A status lamp in the corner of a console's front panel needs a window that hides its diodes and glows evenly. The panel is 2.5 mm thick. Measured from the centre of the panel's corner curve, the opening runs from 5.6 to 12.6 mm above it. Its right end follows a 12.6 mm radius about that centre, and its left end lies 51 mm to the left, with the lower corner rounded to 9.2 mm. The upper left and lower right corners are rounded to 1 mm. The diodes' board stands 6.5 mm behind the panel's inner face, and reaches from 50 mm left of that centre to 2 mm right of it. The front gets wiped often and must not collect dirt on a step. We fit 3,000 a year, from inside.

Opal polycarbonate scatters the light and hides the diodes, and it stands wiping and knocks. With the board so close behind, and ending 8.6 mm short of the opening's right end, an even glow is still to be tested. Injection moulding gives the curved outline and a stepped edge together. Straight edges would drag in the mould, so they have 1° of draft, narrowing toward the front, which widens the gap there by 0.04 mm.

The front part follows the opening with a gap of 0.2 mm at the back and 0.24 mm at the front, and is 2.5 mm thick, so it ends flush with the panel. Behind it a flange, 1.2 mm thick, reaches 1.2 mm past the outline. It stops the lens at the right depth, covers the gap from behind and gives a bond line about 1 mm wide on the panel's inner face. It leaves 5.3 mm to the board. The gate sits on this hidden flange.

The upper edge is plain. Notches in it, 7 mm wide and 1 mm deep, would leave small pockets, 2.5 mm deep from the front, that a cloth doesn't reach, so there the need for no dirt would be missed, and nothing would enter them. What remains is the gap of 0.24 mm, with no step. Because the lens goes in from behind, a push from the front loads the adhesive, so the bond must run all the way round.

CAD program (build123d, mm):

```python
"""Lamp lens.

X runs to the right from the console's middle and Y up from the table; the centre of the panel's corner curve lies at (100, 203.7).
Z = 0 is the panel's inner face, and Z points to the front.
"""

import math
from build123d import *

DRAFT = 1  # degrees, on the panel's side walls and on the lens's edges
SLOPE = math.tan(math.radians(DRAFT))
WALL = 2.5
FRAME_W = 240
FRAME_H = 220
FRAME_R = 20
FRAME_EDGE = 5
RIM = 32
FRONT_FOOT = (15, 4)
FRAME_Z = FRONT_FOOT[1] - (RIM - FRONT_FOOT[0]) * SLOPE + FRAME_H / 2
LENS_X, LENS_Z = 49, 209.5


def face_outline(inset):
    """The flat of the front face, made smaller by inset."""
    inset += FRAME_EDGE + RIM * SLOPE
    with BuildSketch() as outline:
        with Locations((0, FRAME_Z)):
            RectangleRounded(FRAME_W - 2 * inset, FRAME_H - 2 * inset, FRAME_R - inset)
    return outline.sketch


def lens_outline(grow):
    with BuildSketch() as outline:
        with Locations((LENS_X + 60, LENS_Z + 15)):
            RectangleRounded(120 + 2 * grow, 30 + 2 * grow, 9 + grow)
        add(face_outline(2 - grow), mode=Mode.INTERSECT)
        fillet([v for v in outline.vertices() if v.X < LENS_X + 2 or v.Y < LENS_Z + 0.5 and v.X > 100], 0.8 + grow)
    return outline.sketch


with BuildPart() as lens:
    # The front part and the flange both narrow toward the front.
    loft([lens_outline(0), Pos(0, 0, WALL) * lens_outline(-WALL * SLOPE)], ruled=True)
    loft([Pos(0, 0, -1.2) * lens_outline(1.2), lens_outline(1.2 - 1.2 * SLOPE)], ruled=True)

result = lens.part
```
